The front end of a drone's body needs a cap that holds a pair of forward cameras and a range sensor. Measure from the centreline, the seam with the body behind, and the cameras' axis; sizes in mm. The body at the seam is 134 wide and reaches from 33 below the axis to 41 above. Its screws are at x ±27, 23 up, and x ±26, 15 down. The cameras sit at x ±43 on a flat bar, 112 × 16 × 2, which lies just ahead of the seam and is screwed at x ±12. Each looks through a lens ring of 30 diameter and 11 height, with a spigot 22 × 2, seated 9 ahead of the seam. The sensor, 34 × 10 × 6, looks forward and 19° down from 24 up. Rubber mounts of 12 diameter stand in the floor at x ±38, 3 behind the seam, and move. Bar and cameras pull 3 N in a 10 g landing. It flies in rain; 100 a year.

The range sensor must look 19° down, so I rake the whole front face by that angle and set the sensor square into a pocket in it. The face leans back toward the floor.

Each lens ring sits at the bottom of a deep pocket, about 5 mm behind the face at axis height, where a knock reaches the nose before the glass. The pocket floor is 2 mm thick, to match the spigot, with a 22.3 mm hole for a glue fit.

Printed PA12 suits 100 a year: pockets, bosses and a 1.2 mm skin, 0.75 mm in the sunk chin panel, come out as one piece without a tool. Two 7 mm posts carry the camera bar. Their square ends meet the raked skin over only the lower 42% or so of their section. With 1.5 N each on a 25 mm lever, that root sees about 6 MPa against some 45 MPa for PA12, still ample for 3 N. Four bosses take the long screws into the body, driven from inside the lens pockets. The floor's rear edge is notched to 16 mm diameter round the rubber mounts, which leaves them 2 mm to move.

The model, in build123d:

```python
"""Nose bezel, in the drone's coordinates: the nose points to -Y and Z is up; the seam lies at y = -322, the cameras' axis at z = 367."""

import math
from build123d import *

X, Y, Z = Vector(1, 0, 0), Vector(0, 1, 0), Vector(0, 0, 1)
SIDES = (1, -1)
THIN = 1.2
GAP = 0.3
CLEAR = {2: 2.4, 2.2: 2.6, 2.5: 2.9, 2.9: 3.4, 3: 3.4, 4: 4.5}  # clearance holes
PILOT = {2.2: 1.7, 2.9: 2.3}  # for thread-forming screws
FLOOR = 334
DECK = 412
NOSE_SEAM = -322
MID_SEAM = -26
FORE = [(-364, (44, 405), (53, 394), (65, 379), (65, 354), 48), (NOSE_SEAM, (47, 408), (55, 396), (67, 381), (67, 344), 54),
        (-238, (52, 410), (57, 394), (67, 381), (67, 344), 57), (-160, (56, DECK), (60, 397), (67, 383), (67, 344), 58),
        (-70, (56, DECK), (61, 402), (64, 392), (64, 344), 56), (MID_SEAM, (56, DECK), (61, 403), (64, 392), (64, 344), 56)]
NOSE_TOP, NOSE_RAKE = (-360, 405), 19
EYE_X = 43
EYE_Z = 367
EYE_FLOOR = -331
EYE_SPIGOT = 22
EYE_POCKET = [(21, 397, 3), (44, 397, 6), (62, 376, 8), (62, 357, 8), (50, 346, 8), (21, 346, 9)]
BEZEL_SCREWS = ((27, 390), (26, 352))
BAR_SCREW = 12
BAR_SIZE = (112, 16, 2)
DAMPERS, DAMPER_D = [(s * 38, y) for y in (-319, -281) for s in SIDES], 12  # the rubber mounts; the front two stand behind the seam and reach 3 mm into this part's floor


def rod(at, along, d, length):
    return Solid.make_cylinder(d / 2, length, Plane(origin=at, z_dir=along))


def bar(x0, x1, y0, y1, z0, z1, r=0, axis=None):
    """A block between limits; r rounds its edges along an axis, or all of them."""
    box = Solid.make_box(abs(x1 - x0), abs(y1 - y0), abs(z1 - z0), Plane((min(x0, x1), min(y0, y1), min(z0, z1))))
    return box.fillet(r, box.edges().filter_by(axis) if axis else box.edges()) if r else box


def outline(points, radii, setback=False):
    """A closed wire through corners, each rounded by an arc of its radius, or blended over that length."""
    corners, edges = [], []
    for k, (point, r) in enumerate(zip(points, radii)):
        a, b = (points[k - 1] - point).normalized(), (points[(k + 1) % len(points)] - point).normalized()
        half = math.radians(a.get_angle(b)) / 2
        reach = r if setback else r / math.tan(half)
        corners.append((point + a * reach, point + (a + b).normalized() * (r / math.sin(half) - r), point + b * reach))
    for (start, middle, end), following, point, r in zip(corners, corners[1:] + corners[:1], points, radii):
        if r:
            edges.append(Edge.make_bezier(start, point, end) if setback else Edge.make_three_point_arc(start, middle, end))
        if (end - following[0]).length > 1e-6:
            edges.append(Edge.make_line(end, following[0]))
    return Wire(edges)


def flat(points):
    """A face in XY from corners (u, v) or (u, v, radius)."""
    area = sum(a[0] * b[1] - b[0] * a[1] for a, b in zip(points, points[1:] + points[:1]))
    points = points if area > 0 else points[::-1]
    return Face(outline([Vector(*p[:2]) for p in points], [p[2] if len(p) > 2 else 0 for p in points]))


def prism(points, axis, start, end):
    """A profile drawn out along "x" (corners y, z), "y" (corners x, z) or "z" (corners x, y)."""
    plane, way = {"x": (Plane.YZ.offset(start), X), "y": (Plane.XZ.offset(-start), Y), "z": (Plane.XY.offset(start), Z)}[axis]
    return Solid.extrude(plane.location * flat(points), way * (end - start))


def inset(points, by):
    """The corners of a profile that lies so far inside."""
    hand = math.copysign(1, sum(a[0] * b[1] - b[0] * a[1] for a, b in zip(points, points[1:] + points[:1])))
    moved = []
    for k, point in enumerate(points):
        before, here, after = (Vector(*points[(k + i) % len(points)][:2]) for i in (-1, 0, 1))
        a, b = (Z.cross(v.normalized()) * hand for v in (here - before, after - here))
        shifted = here + (a + b) * (by / (1 + a.dot(b)))
        r = point[2] if len(point) > 2 else 0
        moved.append((shifted.X, shifted.Y, max(r - by * math.copysign(1, a.cross(b).Z * hand), 0.5) if r else 0))
    return moved


def oblong(w, h, r, u=0, v=0):
    return [(u + a * w / 2, v + b * h / 2, r) for a, b in ((1, -1), (1, 1), (-1, 1), (-1, -1))]


def mirrored(half):
    return [*half, *((-p[0], *p[1:]) for p in half[::-1])]


def pair(*solids):
    """Features of the left side, and their mirror images."""
    return [s for solid in solids for s in (solid, solid.mirror(Plane.YZ))]


def grow(*solids):
    add(list(solids))


def cut(*solids):
    add(list(solids), mode=Mode.SUBTRACT)


def keep(solid):
    add(solid, mode=Mode.INTERSECT)


NOSE_FACE = Pos(0, *NOSE_TOP) * Rot(90 + NOSE_RAKE, 0, 0)  # Z out of the nose's face, Y up along it


def hull(rows, wall):
    """The faceted body through its rows, or the room that lies a wall inside it."""
    wires = []
    for y, *upper, floor in rows:
        corners = inset(mirrored([*upper, (floor, FLOOR)]), wall)
        wires.append(outline([Vector(x, y, z) for x, z, _ in corners], [2.2] * len(corners), setback=True))
    return Solid.make_loft(wires, ruled=True)


def floor_holes(points, d):
    return [rod((p[0], p[1], FLOOR - 3), Z, d, 10) for p in points]


behind = lambda depth: NOSE_FACE * bar(-100, 100, -120, 40, -100, -depth)
with BuildPart() as bezel:
    add(hull(FORE[:2], 0))
    keep(behind(0))
    room = hull(FORE[:3], THIN) & behind(THIN)
    cut(room.cut(*pair(prism(inset(EYE_POCKET, -1.5), "y", -370, EYE_FLOOR + 2)), NOSE_FACE * bar(-23, 23, -23, -7, -8, 0)))
    cut(*pair(prism(EYE_POCKET, "y", -370, EYE_FLOOR)))
    grow(*pair(*(rod((x, EYE_FLOOR + 1, z), Y, 8, NOSE_SEAM - EYE_FLOOR - 1) for x, z in BEZEL_SCREWS)))
    grow(*pair(rod((BAR_SCREW, NOSE_SEAM - BAR_SIZE[2], EYE_Z), -Y, 7, 21.5)))
    grow(prism(oblong(28, 30, 11, 0, -340), "z", 404.8, 409.5) - prism(oblong(23, 25, 8.5, 0, -340), "z", 404, 410))  # raised guard and pad on the nose
    grow(prism(oblong(11, 13, 5, 0, -340), "z", 405.5, 408))
    cut(*pair(*(rod((x, EYE_FLOOR, z), Y, CLEAR[2.9], 12) for x, z in BEZEL_SCREWS)))
    cut(*pair(rod((EYE_X, EYE_FLOOR, EYE_Z), Y, EYE_SPIGOT + GAP, 3), rod((BAR_SCREW, NOSE_SEAM, EYE_Z), -Y, PILOT[2.9], 12)))
    cut(NOSE_FACE * bar(-17.15, 17.15, -20.15, -9.85, -6.5, 1), NOSE_FACE * bar(-5, 5, -18, -12, -9, 0))
    cut(NOSE_FACE * prism([(-15, -76), (15, -76), (12, -58, 2), (-12, -58, 2)], "z", -0.45, 1))  # chin panel
    cut(*floor_holes(DAMPERS[:2], DAMPER_D + 4))

result = bezel.part
```
